Two screw-driven rams tilt a service robot's chest. In each, the rod slides in this guide at the top of the barrel. Heights are measured down from the barrel's top.

- Barrel: aluminium, with a 30 mm seat 50 mm deep.
- Rod: stainless steel, 24.82 mm, sliding 87 mm at up to 28 mm/s. Fully out, its lower end is 23 mm down.
- A 10 mm key passes through to the rod on the left, 11 mm down.
- An M4 screw comes through the barrel in front, 8 mm down; its tip ends 13 mm from the axis. It has to keep the guide in.
- Side load: under 90 N, mostly from the key, which holds the rod's torque on one side only.
- No grease near visitors; 300 a year.

Dry running at low load suits acetal on stainless steel: 90 N over even the last 23 mm of rod is 0.16 MPa.

The outside is 30.08 mm, a light press into the 30 mm seat. Pressing closes the 25 mm bore by about as much, and so leaves 0.1 mm of play on the rod. The bush fills the seat's whole 50 mm, and its outer edges are broken by 0.6 mm to start the press.

Plastic can creep loose, so a press fit alone isn't trusted. A 4.5 mm cross hole takes the M4 screw's tip, which locks the bush without reaching the rod. A 10.5 mm hole lets the key through with room to spare.

It is turned and reamed in one chucking, which keeps bore and outside concentric, then parted off and cross drilled.

The model, in CadQuery:

```python
"""Rod bush. x is forward, y to its left, and z runs up from the bush's lower end: the barrel's top is at z = 50.
BARREL_TOP, BUSH_SCREW_Z and KEY_Z are heights in the whole ram; only their differences count here."""

import cadquery as cq

CLEARANCE = {3: 3.4, 4: 4.5, 5: 5.5, 6: 6.6, 8: 9}
BARREL_TOP = 174
ROD_D = 25
BUSH_D, BUSH_L, BUSH_SCREW_Z = 30, 50, 166
KEY_Z = 163
KEY_D = 10


def sleeve(bore, outside, length, edge=0.3):
    """A tube with broken outer edges."""
    return (
        cq.Workplane("XY")
        .circle(outside / 2)
        .extrude(length)
        .faces("<Z or >Z")
        .edges()
        .chamfer(edge)
        .faces(">Z")
        .workplane()
        .hole(bore)
    )


screw_hole = (
    cq.Workplane("YZ", origin=(0, 0, BUSH_SCREW_Z - BARREL_TOP + BUSH_L))
    .circle(CLEARANCE[4] / 2)
    .extrude(BUSH_D)
)
key_hole = (
    cq.Workplane("XZ", origin=(0, 0, KEY_Z - BARREL_TOP + BUSH_L))
    .circle((KEY_D + 0.5) / 2)
    .extrude(-BUSH_D)
)

result = sleeve(ROD_D, BUSH_D + 0.08, BUSH_L, 0.6).cut(screw_hole).cut(key_hole)
```
